The head of a 2.5 kW gas burner spreads a gas and air mixture and feeds it to a ring of flames. The cook lifts it off to clean it. Heights are from the seat on the burner's base.

- The base offers a flat ring, 29 to 32 mm in diameter. Inside it a 28 mm bore narrows by 2° a side for 11 mm, then steps to 22 mm.
- Smaller burners nearby have a 25 mm bore. The head must visibly fail to seat there.
- A loose spill plate surrounds the head: its upper face is at 3 mm, its opening 69 mm wide.
- A loose cap closes the head from above. It has a flat underside from 59 to 67.6 mm diameter and a turned-down edge, 75 mm across.
- Flame openings: 6 to 14 W/mm².
- Temperature: about 250 °C. Only the cap's weight rests on it.
- Required: 150,000 a year.

Die-cast aluminium A380 suits 150,000 a year and 250 °C, and it forms all the flame slots in one shot. The slots are open at the top, so they pull straight out of the die; the cap closes them.

There are 36 slots, 5 mm deep and 1.5 mm wide at the floor, opening to 2.3 mm for draft. They total 341 mm², so 2.5 kW gives 7.3 W/mm². The crown is 76 mm across, with a flat seat from 60 to 67 mm for the cap.

A 27.6 mm spigot, 10 mm long and tapered by 2°, drops into the base with 0.2 mm of play all round and needs no fastener. It cannot enter a 25 mm bore, so in a small base the head stands proud.

Below the crown the body is 63 mm wide, 3 mm clear of the spill plate all round. The crown overhangs the plate's opening, so drips land on the plate.

The model, in CadQuery:

```python
"""Large burner head. Its spigot drops into the base; the cap closes the slots of its crown to flame ports."""

from math import radians, tan
import cadquery as cq

LARGE, SMALL = 38, 23  # radius of the crown
PORTS, PORT_W, PORT_H = {LARGE: 36, SMALL: 24}, 1.5, 5
CROWN_Z, CROWN_TOP, CROWN_RIM = 4.5, 11, 6.5
MOUTH_D, HEAD_SPIGOT = {LARGE: 28, SMALL: 25}, {LARGE: 10, SMALL: 20}  # neither head seats in the other's base
MOUTH_DRAFT = 2


def slope(degrees):
    return tan(radians(degrees))


def turned(*profile):
    """A solid of revolution about z, from (radius, z) corners."""
    return cq.Workplane("XZ").polyline(profile).close().revolve(360, (0, 0, 0), (0, 1, 0))


def rings(body, *radii):
    """The circular edges of the given radii."""
    return body.edges("%CIRCLE").filter(lambda e: any(abs(e.radius() - radius) < 0.01 for radius in radii))


def head_core(r):
    """The bore, and the bowl that spreads the mixture under the cap"""
    bore, inner, tip = MOUTH_D[r] / 2 - 1.9, r - CROWN_RIM - 1.5, -HEAD_SPIGOT[r]
    core = turned((0, tip), (bore - 0.8, tip), (bore, 2.2), (inner - 0.5, CROWN_Z - 0.5), (inner, CROWN_TOP), (0, CROWN_TOP))
    return rings(core, bore, inner - 0.5).fillet(1.5)


r = LARGE

spigot, inner, tip = MOUTH_D[r] / 2 - 0.2, r - CROWN_RIM, -HEAD_SPIGOT[r]
port_top = PORT_W / 2 + PORT_H * slope(4.5)
port = (
    cq.Workplane("YZ")
    .polyline([
        (-PORT_W / 2, CROWN_TOP - PORT_H),
        (PORT_W / 2, CROWN_TOP - PORT_H),
        (port_top, CROWN_TOP),
        (-port_top, CROWN_TOP),
    ])
    .close()
    .extrude(-CROWN_RIM - 2.5)
)
ports = (
    cq.Workplane("XY")
    .polarArray(r, 180 / PORTS[r], 360, PORTS[r])
    .eachpoint(lambda loc: port.val().moved(loc))
)

head = turned((0, tip), (spigot + tip * slope(MOUTH_DRAFT), tip), (spigot, 0), (spigot + 3, 0), (inner - 0.1, CROWN_Z - 2.5), (inner, CROWN_Z),
              (r, CROWN_Z), (r, CROWN_Z + 1.8), (r - 4.5, CROWN_TOP), (0, CROWN_TOP))
head = rings(head, spigot, inner).fillet(0.6)

result = head.cut(head_core(r)).cut(ports)
```
